Twelve hollow M8 screws tighten the ropes of a robot with six winches. This part holds them above the winches.

- It is fixed to an upright plate 344 mm wide. Datum: the plate's left edge and front face.
- The plate has six 5.5 mm holes in a level row, at x 37 and every 54 mm on.
- The M8 screws stand upright, two for each of those holes: one 22.75 mm to its left and 24 mm in front of the plate, the other 22.75 mm to its right and 8 mm in front.
- Each may be pushed down with 1,100 N.
- Each must turn for adjustment, then stay put, and be reached from the front.
- A guard ends 12 mm below the row of holes, and a cable window begins 18 mm above it.
- 50 a year, for a dry cabinet.

Twelve parallel threads in two straight rows suggest a plain bar: aluminium 6061-T6, 36 x 12 mm, sawn to the plate's full 344 mm and drilled in a jig.

The 12 mm thickness gives each M8 screw a full thread. It also sets the lever of the M5 fixing screws, which enter the back edge at mid-height. The worst push is 1,100 N at 24 mm. If one fixing screw took it alone, 1,100 x 24 / 6 = 4.4 kN would pull on it, which an M5 can bear, and its neighbours help.

Each M8 screw is locked by a nylon-tipped M4 set screw from the front edge. The way to a rear screw passes the nearest front one 8.5 mm to the side, which leaves 2.25 mm of metal between the holes. Where holes cross, both are drilled before either is tapped.

CAD program (build123d, mm):

```python
"""Tensioner bar. The plate's left edge is at x = 18 and its front face at y = 200, with the front toward -y; z = 0 is the bar's underside, 6 below the row of holes."""

from build123d import *

MOTOR_PLATE_T = 10
UNIT_X = (18, 362)
MOTOR_Y = 210
MOTOR_ROW = (4, 1, 3, 2, 5, 0)  # places of the six winches, counted from the left
MOTORS = [(55 + 54 * k, 355 if k % 2 else 420) for k in MOTOR_ROW]
WHEEL_L = 26
WHEEL_R = 22.75
WHEEL_FROM = 13
WHEEL_Y = MOTOR_Y - WHEEL_FROM - WHEEL_L / 2
BAR_T = 12
BAR_W = 36
BAR_SCREWS = [x for x, _ in MOTORS]
TENSIONER_Y = 8
CLEAR = {2.9: 3.2, 3: 3.4, 3.5: 3.9, 4: 4.5, 5: 5.5, 6: 6.6}
Y = Vector(0, 1, 0)
UP = (Align.CENTER, Align.CENTER, Align.MIN)
SIDES = (-1, 1)  # front left, rear right: the two M8 screws of each fixing hole


def at(point, way, x=None):
    """A place whose z points that way."""
    return Plane(origin=point, z_dir=way, x_dir=x).location


def rod(d, start, end, *places, mode=Mode.ADD):
    """A cylinder from start to end along the z of each place."""
    with Locations(*(places or [Pos()])), Locations((0, 0, min(start, end))):
        Cylinder(d / 2, abs(end - start), align=UP, mode=mode)


def bore(d, start, end, *places):
    rod(d, start, end, *places, mode=Mode.SUBTRACT)


def block(xs, ys, zs, *places, mode=Mode.ADD):
    with Locations(*(places or [Pos()])), Locations(tuple(sum(v) / 2 for v in (xs, ys, zs))):
        Box(*(abs(v[1] - v[0]) for v in (xs, ys, zs)), mode=mode)


TENSIONERS = [(x + s * WHEEL_R, WHEEL_Y + s * TENSIONER_Y) for x, _ in MOTORS for s in SIDES]
BAR_Y = (MOTOR_Y - MOTOR_PLATE_T - BAR_W, MOTOR_Y - MOTOR_PLATE_T)
THREAD_DEPTH, DRILL_DEPTH, TAP_DRILL = 12, 16, {3: 2.5, 4: 3.3, 5: 4.2, 6: 5, 8: 6.8}
SET_SCREWS = [at((x, y - 4, BAR_T / 2), -Y) for x, y in TENSIONERS]
SET_THREAD = 10
BAR_THREADS = [at((x, BAR_Y[1], BAR_T / 2), -Y) for x in BAR_SCREWS]


def blind_threads(d, *places):
    bore(d, 0, THREAD_DEPTH, *places)
    bore(TAP_DRILL[d], 0, DRILL_DEPTH, *places)


with BuildPart() as bar:
    block(UNIT_X, BAR_Y, (0, BAR_T))
    bore(8, 0, BAR_T, *TENSIONERS)
    blind_threads(5, *BAR_THREADS)
    bore(4, -4, SET_THREAD, *SET_SCREWS)
    bore(CLEAR[4], SET_THREAD, BAR_W, *SET_SCREWS)

result = bar.part
```
